Fingers turn a spice carousel by this part, and lift the whole rack by it. Heights are from the top of the disc that it stands on.

- Disc: flat out to radius 24, with a gate stub up to 0.6 mm high at radius 14, in any of six positions, opposite the stud's flats. Six wells in the disc, 0.6 mm deep at the same radius but opposite the stud's corners, take the knob's own gate stub.
- Stud: hexagonal, 16 mm across flats, rising to height 12, with a pilot hole for a 4.2 × 16 screw (8 mm head). The screw must clamp the disc.
- Cover: closes the top at height 35.5. Its lip is 71.15 mm across and 3.3 deep. Four barbs, 12° wide, crest at radius 36.15, 1.3 below the seam, with 45° catches. The cover must not turn.
- Jar caps come within 50.7 mm of the axis and reach height 8.2; they are lifted straight up.
- Load: 40 N upward under the fingers.

We need 100,000 a year, from a mould without slides if possible.

Fingers need something to hook under, and the jars need room to rise beside it. A hollow trumpet does both: 37.6 mm across at the foot and 76 mm at the rim, which leaves 12.7 mm to the caps. Because it widens all the way up, it leaves an ABS mould without slides.

The hexagonal socket is 12.8 mm deep over a stud 12 mm tall. The 0.8 mm gap means that the screw pulls the foot onto the disc and clamps it. The screw head bears on a 3.5 mm floor, where 40 N makes 40 / 34 mm² = 1.2 MPa.

The walls are 2 mm, but thin to 1 mm at the lower corner of the bore for the cover's lip, and to 0.95 mm at the pockets. If all 40 N hangs on 40 mm of the rim's edge, 2 mm further out, bending there makes 6 × 40 × 2 / (40 × 0.95²) = 13 MPa; ABS yields at about 40 MPa. Four pockets in the rim, barely wider than the cover's barbs, hold it and key it. Their 45° roofs let them strip off the core once the cavity has left and the rim can spring. Six wells in the foot, 0.6 mm deep, clear the disc's gate stub in every position of the hexagon.

The model, in OpenSCAD:

```openscad
// Knob body. A hollow trumpet. Pockets in its rim hold and drive the cover; a socket in its floor takes the stud.

$fn = 192;
EPS = 0.01;

WALL = 2;
DRAFT = 1;
FIT = 0.25; // across, between mouldings that plug together
WELL_D = 5;
WELL_H = 0.6;
CLEAR_D = 4.5;
STUD_AF = 16;
STUD_H = 14;
STUD_GAP = 0.8;
GATE_AT = 14; // of the disc and of the knob
KNOB_R = 38;
KNOB_H = 35.5;
KNOB_RIM_R = 8;
KNOB_FLARE = [[18.8, 0], [20, 10.5], [24, 20], [29.5, 26], [34.5, 29.5]]; // radius, height
KNOB_BORE = 35.7;
COVER_LIP = 3.3;
COVER_SNAP_Z = 1.3;
COVER_BARBS = 4;
COVER_BARB_ARC = 12;
COVER_BARB = 0.45;
COVER_PRELOAD = 0.1; // each barb stays pressed on the 45 degree roof of its pocket
SOCKET_H = STUD_H - WALL + STUD_GAP;
SOCKET_ROOF = 3.5;

function reverse(v) = [for (i = [len(v) - 1:-1:0]) v[i]];
function product(v, i = 0) = i >= len(v) ? 1 : v[i] * product(v, i + 1);
function chords(p, i) = i == 0 ? 0 : chords(p, i - 1) + norm(p[i] - p[i - 1]);
function size(v) = abs(v.x) + abs(v.y);

// Slope at the first point of the polynomial through the first degree + 1 points.
function end_slope(p, degree) =
    let (u = [for (i = [0:degree]) chords(p, i)])
    [for (j = [1:degree])
        product([for (k = [1:degree]) if (k != j) u[k] / (u[k] - u[j])]) / u[j]]
    * [for (j = [1:degree]) p[j] - p[0]];

// Relaxes the inner slopes until the curvature is continuous.
function smooth(p, m, rounds = 50) =
    rounds == 0 ? m :
    smooth(p, [for (i = [0:len(p) - 1])
        i == 0 || i == len(p) - 1 ? m[i] :
        let (a = norm(p[i] - p[i - 1]), b = norm(p[i + 1] - p[i]))
        (3 * (b / a * (p[i] - p[i - 1]) + a / b * (p[i + 1] - p[i]))
            - b * m[i - 1] - a * m[i + 1]) / (2 * (a + b))
    ], rounds - 1);

// A cubic spline: its points and the slopes there.
function spline(p, first, last) =
    [p, smooth(p, [for (i = [0:len(p) - 1])
        i == 0 ? first : i == len(p) - 1 ? last : [0, 0]])];

// u counts the spans of the spline.
function position_at(curve, u) =
    let (
        p = curve[0], m = curve[1],
        i = min(floor(u), len(p) - 2), t = u - i,
        h = norm(p[i + 1] - p[i])
    )
    p[i] * (1 + 2 * t) * (1 - t) * (1 - t) + p[i + 1] * t * t * (3 - 2 * t)
        + h * (m[i] * t * (1 - t) * (1 - t) - m[i + 1] * t * t * (1 - t));

function tangent_at(curve, u) =
    let (
        p = curve[0], m = curve[1],
        i = min(floor(u), len(p) - 2), t = u - i,
        h = norm(p[i + 1] - p[i]),
        d = (p[i + 1] - p[i]) * 6 * t * (1 - t)
            + h * (m[i] * (1 - t) * (1 - 3 * t) + m[i + 1] * t * (3 * t - 2))
    )
    d / norm(d);

function path(curve, steps = 16) =
    [for (i = [0:steps * (len(curve[0]) - 1)]) position_at(curve, i / steps)];

// Arc that bulges to the right of the way from a to b, without its ends.
function arc_points(a, b, r, steps = 16) =
    let (
        d = b - a, half = norm(d) / 2,
        centre = (a + b) / 2 + [-d.y, d.x] / norm(d) * sqrt(r * r - half * half),
        from = atan2(a.y - centre.y, a.x - centre.x),
        sweep = 2 * asin(half / r)
    )
    [for (i = [1:steps - 1])
        centre + r * [cos(from + sweep * i / steps), sin(from + sweep * i / steps)]];

// A short snap barb, centred on +x, on a wall that plugs into the bore. From below: catch, crest, lead-in.
module barb(bore, z, arc, depth, ramp) {
    r = bore - FIT / 2;
    crest = bore + depth;
    low = z - ramp * (crest - r);
    high = z + 0.6 + 2.4 * (crest - r);
    rotate([0, 0, -arc / 2])
        rotate_extrude(angle = arc)
            polygon([[r, low], [crest, z], [crest - 0.02, z + 0.6], [r, high], [r - 0.5, high], [r - 0.5, low]]);
}

module hexagon(across_flats, z, height) {
    translate([0, 0, z])
        cylinder(
            r1 = across_flats / 2 / cos(30),
            r2 = (across_flats / 2 - height * tan(DRAFT)) / cos(30),
            h = height, $fn = 6
        );
}

// Six wells in the face at z: one for each way that the hexagon goes together.
module gate_wells(z, angle) {
    for (i = [0:5])
        rotate([0, 0, angle + i * 60])
            translate([GATE_AT, 0, z])
                cylinder(d = WELL_D, h = 2 * WELL_H, center = true, $fn = 96);
}

bore = [[KNOB_BORE, KNOB_H], [KNOB_BORE - 0.05, KNOB_H - COVER_LIP - FIT]];

module pocket() {
    translate([0, 0, KNOB_H])
        rotate([180, 0, 0])
            barb(KNOB_BORE, COVER_SNAP_Z + COVER_PRELOAD + 0.1, COVER_BARB_ARC + 0.4, COVER_BARB + 0.1, ramp = 1);
}

flare_tangents = [[0.04, 1], [1, 0.6]];
flare = spline(
    KNOB_FLARE,
    flare_tangents[0] * size(end_slope(KNOB_FLARE, 2)) / size(flare_tangents[0]),
    flare_tangents[1] * size(end_slope(reverse(KNOB_FLARE), 2)) / size(flare_tangents[1])
);

// Length along the flare, spans
flare_fine = path(flare, 100);
flare_lengths = [
    for (s = 0, i = 0; i < len(flare_fine);
        s = s + (i + 1 < len(flare_fine) ? norm(flare_fine[i + 1] - flare_fine[i]) : 0), i = i + 1)
        [s, i / 100]
];
flare_length = flare_lengths[len(flare_lengths) - 1][0];

inside = [
    for (t = [0.06, 0.3, 0.55, 0.8, 1])
        let (
            u = lookup(t * flare_length, flare_lengths),
            point = position_at(flare, u),
            along = tangent_at(flare, u)
        )
        [point.x - WALL * along.y, point.y + WALL * along.x]
];
inside_curve = spline(reverse(inside), end_slope(reverse(inside), 3), -end_slope(inside, 3));

module knob() {
    difference() {
        rotate_extrude()
            polygon(concat(
                path(flare),
                arc_points(KNOB_FLARE[len(KNOB_FLARE) - 1], [KNOB_R, KNOB_H], KNOB_RIM_R),
                [[KNOB_R, KNOB_H]],
                bore,
                path(inside_curve),
                [[inside[0].x - 0.4, WALL], [0, WALL], [0, 0]]
            ));
        for (i = [0:COVER_BARBS - 1])
            rotate([0, 0, i * 360 / COVER_BARBS])
                pocket();
    }
}

difference() {
    union() {
        knob();
        hexagon(STUD_AF + 2 * WALL, WALL - EPS, SOCKET_H + SOCKET_ROOF - WALL + EPS);
    }
    hexagon(STUD_AF + FIT, -EPS, SOCKET_H + EPS);
    gate_wells(0, 30);
    cylinder(d = CLEAR_D, h = KNOB_H, $fn = 96);
}
```
